Each toy plug needs two of these contacts, so 100,000 a year. The contact stands in a plastic slot 1.7 mm wide. Heights are from the plug's underside, and x from the strip's mid-plane toward the lead. The slot spans x -0.125 to 0.75 up to height 3.0. Above 4.9 a second slot spans x -1.13 to 0.17.

Plugs stack at 6.4 mm, and the contact of the plug above, in the same plane, must press on this one's upper end. It must also join, without solder or stripping, a core lying along x in line with it: a 0.5 mm conductor in 1.4 mm insulation, centred at height 4.2 and pushed down from above. The next contact in the row is 3.2 mm to the side; the other row is 3 mm toward the lead. It carries 0.8 A steadily and 3.2 A for moments, indoors, through many pluggings.

One part has to be a spring, a plug contact and a wire joint, which suits phosphor bronze strip stamped in a progressive die. Tin plating keeps the contact faces sound.

The leaf is 0.25 mm thick, 1.6 mm wide and runs from height 0.18 to 8.17. Its ends are bent opposite ways, so stacked leaves slide past each other and deflect by one thickness. With about 5 mm free above the slot, the force is 3EIδ/L³ = 1.4 N at roughly 400 MPa.

Two barbs, 0.09 mm a side, bite 0.04 mm into the slot's ends. Their ramps lead on the way in.

The wire joint must not stiffen the spring. It sits on a wing that leaves the leaf just above the slot and folds round to 1.5 mm on the lead's side. There a fork with a 0.3 mm gap and a 1 mm mouth cuts the insulation and squeezes the 0.5 mm conductor.

CAD program (CadQuery, mm):

```python
"""Contact."""

import math
import cadquery as cq

DRAFT = 1
BARB_LAND = 0.15
INSERT_Z, INSERT_T = 2, 1
CONTACT_T = 0.25
CONTACT_W = 1.6
CONTACT_Z, CONTACT_TAB, CONTACT_ANGLE = (0.3, 8.05), 0.72, 75  # the tips of the strip's middle, and the bend of its tabs
CONTACT_BEND = 0.5
CONTACT_BARB, CONTACT_BARB_Z = 0.09, (2.05, 2.7)  # they bite 0.04 into the slot's ends
WING_H, WING_NECK, WING_REACH = 0.5, 0.1, 1.5
FORK_W, FORK_Z, FORK_SLOT, FORK_SLOT_Z, FORK_MOUTH = 1.4, 4.8, 0.3, 3.8, (1, 0.35)  # for a conductor of 0.5


def lean(length, angle=DRAFT):
    """What a drafted face gives way over that length."""
    return length * math.tan(math.radians(angle))


PLATE_TOP_Z = INSERT_Z + INSERT_T
TAB_RISE = lean(CONTACT_TAB, 90 - CONTACT_ANGLE)
WING_Y = CONTACT_W / 2 + WING_NECK + CONTACT_BEND + CONTACT_T / 2
FRONT = -1


def barbed_edge():
    """The corners of the barb on a contact's +y edge, as y and z; its ramp leads on the way down into the insert."""
    y, (z0, z1) = CONTACT_W / 2, CONTACT_BARB_Z
    return [(y, z0), (y + CONTACT_BARB, z1 - 2 * BARB_LAND), (y + CONTACT_BARB, z1), (y, z1)]


def fork_gap():
    """The corners of a fork's slot and mouth on its +y side, as y and z."""
    return [(FORK_SLOT / 2, FORK_SLOT_Z), (FORK_SLOT / 2, FORK_Z - FORK_MOUTH[1]), (FORK_MOUTH[0] / 2, FORK_Z)]


def both_sides(half):
    """An outline from the corners of its right half, which are listed upward."""
    return list(half) + [(-y, z) for y, z in half[::-1]]


row = FRONT

z0, z1 = CONTACT_Z
half_t, wing_top = CONTACT_T / 2, PLATE_TOP_Z + WING_H

# the strip's lower half, from the inside of its bend around the tab to the outside
bend_z, miter = z0 + TAB_RISE, lean(half_t, CONTACT_ANGLE / 2)
tip_x = half_t * math.cos(math.radians(CONTACT_ANGLE))
tip_z = half_t * math.sin(math.radians(CONTACT_ANGLE))
lower = [
    (-row * half_t, bend_z + miter),
    (-row * (CONTACT_TAB + tip_x), z0 + tip_z),
    (-row * (CONTACT_TAB - tip_x), z0 - tip_z),
    (row * half_t, bend_z - miter),
]
upper = [(-x, z0 + z1 - z) for x, z in lower]

strip = (
    cq.Workplane("XZ")
    .polyline(lower + upper)
    .close()
    .extrude(CONTACT_W / 2, both=True)
    # insides of the bends, then their outsides
    .edges("|Y")
    .edges(">>Z[3] or <<Z[3]")
    .fillet(CONTACT_BEND)
    .edges("|Y")
    .edges(">>Z[1] or <<Z[1]")
    .fillet(CONTACT_BEND + CONTACT_T)
)

barbs = cq.Workplane("YZ").polyline(both_sides(barbed_edge())).close().extrude(half_t, both=True)

wing = (
    cq.Workplane("XY", origin=(0, 0, PLATE_TOP_Z))
    .polyline(
        [
            (-half_t, 0),
            (-half_t, WING_Y + half_t),
            (WING_REACH + half_t, WING_Y + half_t),
            (WING_REACH + half_t, -FORK_W / 2),
            (WING_REACH - half_t, -FORK_W / 2),
            (WING_REACH - half_t, WING_Y - half_t),
            (half_t, WING_Y - half_t),
            (half_t, 0),
        ]
    )
    .close()
    .extrude(WING_H)
    .edges("|Z")
    .edges(">>Y[-2]")
    .fillet(CONTACT_BEND)
    .edges("|Z")
    .edges(">>Y[-1]")
    .fillet(CONTACT_BEND + CONTACT_T)
)

gap = (
    cq.Workplane("YZ", origin=(WING_REACH, 0, 0))
    .polyline(both_sides(fork_gap()))
    .close()
    .extrude(half_t, both=True)
)
fork = (
    cq.Workplane("YZ", origin=(WING_REACH, 0, (wing_top + FORK_Z) / 2))
    .rect(FORK_W, FORK_Z - wing_top)
    .extrude(half_t, both=True)
    .cut(gap)
)

result = strip.union(barbs).union(wing).union(fork)
```
